One of a pair, this support holds one end of a mast's 6 mm hinge pin in a 6 × 13 × 5 mm ball bearing, with the axis 17.5 mm above a flat 3 mm plate; 80 are needed a year. From the point below the axis, the plate offers 3.4 mm holes for M3 screws from below at ±13.5 mm and 3 mm dowels, standing 5 mm proud, at ±8.5 mm, all on a line 14.5 mm from the mast's middle plane, and the mast needs everything within 11 mm of that plane free. The actuators can pull the bearing upward with 80 N, the surroundings are damp and dusty, and a collar on the pin bears against the bearing from outside.

The bearing must stand at a set height and square to the plate, so this is a small block milled from aluminium 6061-T6.

It is 7 mm thick and starts exactly 11 mm from the middle plane. The bearing sits 5 mm deep from the outside, where the collar can reach it. The 2 mm web behind has an 11 mm hole, so it touches the outer ring only. An eye of 10 mm radius leaves a 3.5 mm rim round the bearing.

The foot widens to 36 mm to reach both screws, and 3.5 mm fillets lead into the upright. The M3 threads are 6.5 mm deep.

Two tight dowel holes would fight any error in their spacing. One is therefore a reamed hole, which places the part. The other is a slot, 4 mm long and 3.02 mm wide, which only squares it and forgives 0.5 mm either way.

The part in CadQuery (millimetres):

```python
"""Cheek. One dowel places it by a reamed hole, and the other squares it by a slot.

The origin lies on the pin's axis, in the face toward the mast, 11 from the mast's middle plane. y points up from the plate, whose top is at y = -17.5, and z points outward.
"""

import cadquery as cq

DECK_Z = 128
PLATE = 3
SHOULDER_Z = 154.5
SPACER_H = 6
BASE_Z = DECK_Z + SPACER_H
CHEEK = (36, 11, 7)
CHEEK_R = 10
CHEEK_SCREW = 13.5
CHEEK_TAP = 6.5
CHEEK_RISE = SHOULDER_Z - BASE_Z - PLATE
DOWEL = (3, 8)  # diameter, length; two line up each cheek
DOWEL_DEPTH = DOWEL[1] - PLATE + 1
CHEEK_DOWEL = 8.5
CHEEK_SLOT = 4  # for a cheek's second dowel, whose distance from the first may so be 0.5 off
HINGE_BEARING = (6, 13, 5)  # 686
HINGE_WEB_D = 11
PITCH = {2.5: 0.45, 3: 0.5, 4: 0.7, 5: 0.8}
LEAD_IN = 0.4
SLIP = 0.02  # the slot is so much wider than its dowel
PRESS = 0.01  # an N7 bearing seat lies so far under its ring


def turned(*points):
    """A solid of revolution about z through (radius, z) corners."""
    return cq.Workplane("XZ").polyline(points).close().revolve(360, (0, 0, 0), (0, 1, 0))


def tap_hole(d, depth):
    """A blind tapped hole down from z = 0, with its drilled run-out."""
    core, floor = (d - PITCH[d]) / 2, -depth - 3 * PITCH[d]
    return turned((0, 0), (d / 2, 0), (d / 2, -depth), (core, -depth), (core, floor), (0, floor - 0.6 * core))


def seat(d, depth):
    """A flat-bottomed bore down from z = 0, with a lead-in."""
    return turned((0, 0), (d / 2 + LEAD_IN, 0), (d / 2, -LEAD_IN), (d / 2, -depth), (0, -depth))


def dowel_hole():
    """A blind reamed hole down from z = 0, for what stands of a dowel above the base plate."""
    r = DOWEL[0] / 2
    return turned((0, 0), (r + LEAD_IN, 0), (r, -LEAD_IN), (r, -DOWEL_DEPTH), (0, -DOWEL_DEPTH - 0.6 * r))


long, high, t = CHEEK
step = high - CHEEK_RISE


def from_below(hole, x):
    """A hole turned to enter the cheek's underside at x."""
    return hole.rotate((0, 0, 0), (1, 0, 0), 90).translate((x, -CHEEK_RISE, t / 2))


cheek = (
    cq.Workplane("XY")
    .moveTo(-long / 2, -CHEEK_RISE)
    .lineTo(long / 2, -CHEEK_RISE)
    .lineTo(long / 2, step)
    .lineTo(CHEEK_R, step)
    .lineTo(CHEEK_R, 0)
    .threePointArc((0, CHEEK_R), (-CHEEK_R, 0))
    .lineTo(-CHEEK_R, step)
    .lineTo(-long / 2, step)
    .close()
    .extrude(t)
    .edges("|Z")
    .filter(lambda e: abs(e.Center().y - step) < 0.1)
    .fillet(3.5)
)
cheek = cheek.cut(cq.Workplane("XY").circle(HINGE_WEB_D / 2).extrude(t))
cheek = cheek.cut(seat(HINGE_BEARING[1] - PRESS, HINGE_BEARING[2]).translate((0, 0, t)))
for x in (-CHEEK_SCREW, CHEEK_SCREW):
    cheek = cheek.cut(from_below(tap_hole(3, CHEEK_TAP), x))
cheek = cheek.cut(from_below(dowel_hole(), -CHEEK_DOWEL))

slot = (
    cq.Workplane("XZ", origin=(CHEEK_DOWEL, -CHEEK_RISE, t / 2))
    .slot2D(CHEEK_SLOT, DOWEL[0] + SLIP)
    .extrude(-DOWEL_DEPTH)
)
slot_mouth = cq.selectors.BoxSelector(
    (CHEEK_DOWEL - CHEEK_SLOT / 2 - 0.1, -CHEEK_RISE - 0.1, t / 2 - DOWEL[0] / 2 - 0.1),
    (CHEEK_DOWEL + CHEEK_SLOT / 2 + 0.1, -CHEEK_RISE + 0.1, t / 2 + DOWEL[0] / 2 + 0.1),
)
cheek = cheek.cut(slot).edges(slot_mouth).chamfer(LEAD_IN)

result = cheek
```
